This bracket carries a swivelling wheel fork beside the skirt of a toy's deck; 200,000 are needed a year. Heights are from the floor and distances from the swivel axis. The fork's stem is 6.6 mm at its shoulder, 24.5 mm up, and tapers to 6.4 mm at 32.8 mm, where an ornament closes it off; it must turn freely by hand. Below the shoulder the fork sweeps a radius of 10.2 mm. The skirt's outer face is 16.5 mm away at its foot, 9.5 mm up, and leans back by 1°. A slot opens downward in that foot, 21 mm wide, 1.6 mm thick and 11.5 mm deep, behind a 1.3 mm strap. A child fits the bracket from below by hand. Pressing other pieces onto the toy puts up to 20 N upward on the stem. A brush passes outside, so nothing may reach more than 15 mm outward.

The bracket must hang on the skirt without tools and carry 20 N at a 16 mm overhang. I mould it in ABS as a lug, a plate and a hook.

The 2 mm lug holds a boss 8 mm deep, which leaves the stem 0.3 mm of end float. The bore follows the stem's taper with 0.25 mm of play. At the start of the 3 mm blend under the lug, 11 mm from the axis, the stress is 20 × 11 / (22.5 × 2² / 6) = 15 MPa, well inside ABS.

The plate stands close to the skirt and widens from 38 mm at the top to 44 mm at the foot. Its back leans by 2.2° for the mould and stays more than 4 mm clear of the turning fork. The 2 mm hook passes under the strap and carries a 9 mm tongue. The tongue is 0.1 mm thinner than the slot. Six short ribs at its root are 0.2 mm tight, and the strap can spring to take them.

CAD program (build123d, mm):

```python
"""Caster support. The caster's axis is z, the deck lies toward +y; z = 0 is the lug's top, 32.5 mm above the floor. The plate hooks under the skirt."""

from math import radians, tan
from build123d import *

CUT, KEEP = Mode.SUBTRACT, Mode.INTERSECT
DRAFT = 1
FINE_DRAFT = 0.6
PLAY, END_PLAY = 0.25, 0.1  # running fits, on the diameter; gaps along an axis
SLIP, CRUSH, RIB_R = 0.1, 0.2, 0.3  # a push fit clears its mate by SLIP, but for short crush ribs that are tight by CRUSH
DECK_Z = 39
DECK_W = 131
DECK_H = 29.5
SLOT_W = 21
SLOT_T = 1.6
STRAP_T = 1.3
CASTER_AT, LUG_Z, LUG_W, LUG_T, LUG_NOSE, LUG_R = 82, 32.5, 22.5, 2, 7.5, 7
LUG_BOSS_D, LUG_BOSS_H, LUG_BLEND = 9.8, 8, 3
PLATE_TOP_W, PLATE_FOOT_W, PLATE_T, PLATE_LEAN, HOOK_T, TONGUE_H, TONGUE_GRIP = 38, 44, 1.5, 2.2, 2, 9, 3
STEM_D = 6.5


def lean(height, angle=DRAFT):
    """How far a drafted wall moves over that height."""
    return height * tan(radians(angle))


def rounded(width, length, radius, at=(0, 0)):
    with BuildSketch() as sketch:
        with Locations(at):
            RectangleRounded(width, length, radius) if radius else Rectangle(width, length)
    return sketch.sketch


def outline(*corners):
    """A polygon of (x, y) corners; (x, y, radius) rounds one."""
    twice_area = sum(a[0] * b[1] - a[1] * b[0] for a, b in zip(corners, corners[1:] + corners[:1]))
    with BuildSketch() as sketch:
        Polygon(*[c[:2] for c in corners[::1 if twice_area > 0 else -1]], align=None)
        for x, y, radius in (c for c in corners if len(c) > 2):
            fillet(sketch.vertices().sort_by_distance((x, y, 0))[0], radius)
    return sketch.sketch


def mirrored(*half):
    """An outline that is symmetric about the y axis, from its right half."""
    half = [c for c in half if c[0]]
    return outline(*half, *[(-c[0], *c[1:]) for c in reversed(half)])


def taper(sketch, start, end, angle=DRAFT, edge=0, mode=Mode.ADD):
    """Feature: the sketch at height start, drafted so that it narrows toward height end, where its edge may be rounded."""
    with BuildPart() as feature:
        extrude(sketch, abs(end - start), dir=(0, 0, 1))
        if angle:
            draft(feature.faces().sort_by(Axis.Z)[1:-1], Plane.XY, angle)
        if edge:
            fillet(feature.edges().group_by(Axis.Z)[-1], edge)
        if end < start:
            mirror(about=Plane.XY, mode=Mode.REPLACE)
    add(feature.part.moved(Pos(Z=start)), mode=mode)


def turn(*profile, axis=Axis.Z, mode=Mode.ADD):
    """Feature: a profile of (radius, height) corners revolved about z or y."""
    with BuildPart() as feature:
        revolve((Plane.XZ if axis == Axis.Z else Plane.XY) * outline(*profile), axis)
    add(feature.part, mode=mode)


def peg(diameter, start, end, angle=FINE_DRAFT, tip=0, axis=Axis.Z, mode=Mode.ADD):
    """Feature: a round boss, pin or cored hole that narrows from start to end; tip chamfers its end."""
    r, way = diameter / 2 - lean(abs(end - start), angle), 1 if end > start else -1
    nose = [(r, end - way * tip), (r - tip, end)] if tip else [(r, end)]
    turn((0, start), (diameter / 2, start), *nose, (0, end), axis=axis, mode=mode)


def bore(diameter, start, end, lead=0.3, angle=0):
    """Feature: a hole with a lead-in at its mouth, which is at start."""
    r, way = diameter / 2, 1 if end > start else -1
    turn((0, start), (r + lead, start), (r, start + way * lead), (r - lean(abs(end - start), angle), end), (0, end), mode=CUT)


def across(sketch, plane, half, mode=Mode.ADD):
    """Feature: the sketch laid on an upright plane and drawn out to both sides."""
    with BuildPart() as feature:
        extrude(plane.offset(-half) * sketch, 2 * half)
    add(feature.part, mode=mode)


SKIRT_Y, HOOK_Z = CASTER_AT - DECK_W / 2, DECK_Z - DECK_H - LUG_Z  # the skirt's foot, seen from a caster's lug
SUPPORT_FOOT = HOOK_Z - HOOK_T
SUPPORT_BACK = [(SKIRT_Y - END_PLAY - PLATE_T, SUPPORT_FOOT), (SKIRT_Y - END_PLAY - PLATE_T - lean(-LUG_T - SUPPORT_FOOT, PLATE_LEAN), -LUG_T)]

face, tongue_y, root = SKIRT_Y - END_PLAY, SKIRT_Y + STRAP_T + SLOT_T / 2, SUPPORT_BACK[1][0]
with BuildPart() as support:
    across(outline(*SUPPORT_BACK, (SUPPORT_BACK[1][0] + lean(LUG_T), 0), (face - lean(-SUPPORT_FOOT, FINE_DRAFT), 0), (face, SUPPORT_FOOT)), Plane.YZ, PLATE_FOOT_W / 2)
    across(mirrored((PLATE_FOOT_W / 2, SUPPORT_FOOT), (PLATE_TOP_W / 2, 0, 1.5)), Plane.XZ, 2 * SKIRT_Y, KEEP)
    with BuildSketch() as lug:
        add(mirrored((LUG_W / 2, -LUG_NOSE, LUG_R), (LUG_W / 2, root, 2), (LUG_W / 2 + 4, root), (LUG_W / 2 + 4, root + 1.8)))
        with Locations((0, -LUG_NOSE - 3)):
            Circle(4, mode=CUT)
        fillet(lug.vertices().sort_by_distance((0, -LUG_NOSE, 0))[:2], 1.5)
    taper(lug.sketch, -LUG_T, 0, 0, 0.6)
    reach = LUG_BLEND + 0.5
    across(outline((root - reach, -LUG_T), (root, -LUG_T, LUG_BLEND), (root + lean(reach, PLATE_LEAN), -LUG_T - reach), (root + 1, -LUG_T - reach),
                   (root + 1, -LUG_T / 2), (root - reach, -LUG_T / 2)), Plane.YZ, LUG_W / 2)
    peg(LUG_BOSS_D, -LUG_T, -LUG_BOSS_H, DRAFT)
    bore(STEM_D + PLAY + 0.1, -LUG_BOSS_H, 0, angle=FINE_DRAFT)
    back = tongue_y + SLOT_T / 2 + CRUSH
    taper(rounded(SLOT_W - SLIP, back - face + 1, 0.3, (0, (back + face - 1) / 2)), SUPPORT_FOOT, HOOK_Z, 0)
    taper(rounded(SLOT_W - SLIP, SLOT_T - SLIP, 0.3, (0, tongue_y)), HOOK_Z, HOOK_Z + TONGUE_H, FINE_DRAFT, 0.15)
    with Locations((0, tongue_y)):
        with GridLocations(SLOT_W / 3, SLOT_T + CRUSH - 2 * RIB_R, 3, 2):
            peg(2 * RIB_R, HOOK_Z, HOOK_Z + TONGUE_GRIP, 0, 0.2)

result = support.part
```
